- Stiffens the steering tray of a lifting wheel unit, from below.
- Datum: the steering axis and the tray's underside.
- Four guide rods, 60 mm, stand at (±46, ±95) and are pressed up through this part, then 35 deep into the tray. Each brings a bending moment of up to 2.3 kN m.
- A ram's spherical bearing, 90 mm outside, bears on the tray at the axis and must be centred. The ram's load, up to 130 kN, goes straight into the tray.
- Cables drop through the tray at (-108, 45) and (108, -45), in grommets 60 mm across.
- With the lift fully down, screw heads of the cylinder come to 42 below the tray.
- 80 a year.

The rods' moment is the problem. In the tray's 35 mm alone it would press the seat with 6 × 2.3 kN m/(60 × 35²) = 188 MPa. With 40 more the seat is 75 deep, and the pressure falls to 41 MPa. Thicker isn't possible: 40 leaves 2 over the screw heads.

The block is 184 × 282, with corners of 46 radius that run round the rods, so each bore has 16 of steel round its corner. A 90 mm bore through the middle centres the bearing.

Two 70 mm reliefs cut into the long sides, 5 clear round the grommets. They leave nearly 15 of steel to the nearest rod.

It is S355, which welds well to the tray. The outline is plasma-cut and the bores roughed. After welding, all five are milled to size in one set-up, so the rods stand parallel.

The model, in CadQuery:

```python
"""Upper carrier. Welded under the tray: it centres the ram's bearing, and the rods are pressed through it into the tray.
z is the height above the floor; the tray's underside is at 503"""

import cadquery as cq

RODS = [(x, y) for x in (-46, 46) for y in (-95, 95)]
ROD_D = 60
CARRIER, CARRIER_LOW, CARRIER_R, CARRIER_RELIEF_D = (184, 282, 40), 463, 40 + 6, 70
RAM_BEARING = (90, 28)
CABLE_HOLES = [(-108, 45), (108, -45)]
LEAD = 1.0

carrier = (
    cq.Workplane("XY", origin=(0, 0, CARRIER_LOW))
    .rect(*CARRIER[:2])
    .extrude(CARRIER[2])
    .edges("|Z")
    .fillet(CARRIER_R)
    .faces(">Z")
    .workplane()
    .pushPoints(CABLE_HOLES)
    .circle(CARRIER_RELIEF_D / 2)
    .cutThruAll()
)

# Seats through the carrier, each with a 90 degree lead-in from below
carrier = (
    carrier.faces("<Z")
    .workplane()
    .pushPoints(RODS)
    .cskHole(ROD_D, ROD_D + 2 * LEAD, 90)
)
carrier = (
    carrier.faces("<Z")
    .workplane()
    .cskHole(RAM_BEARING[0], RAM_BEARING[0] + 2 * LEAD, 90)
)

result = carrier
```
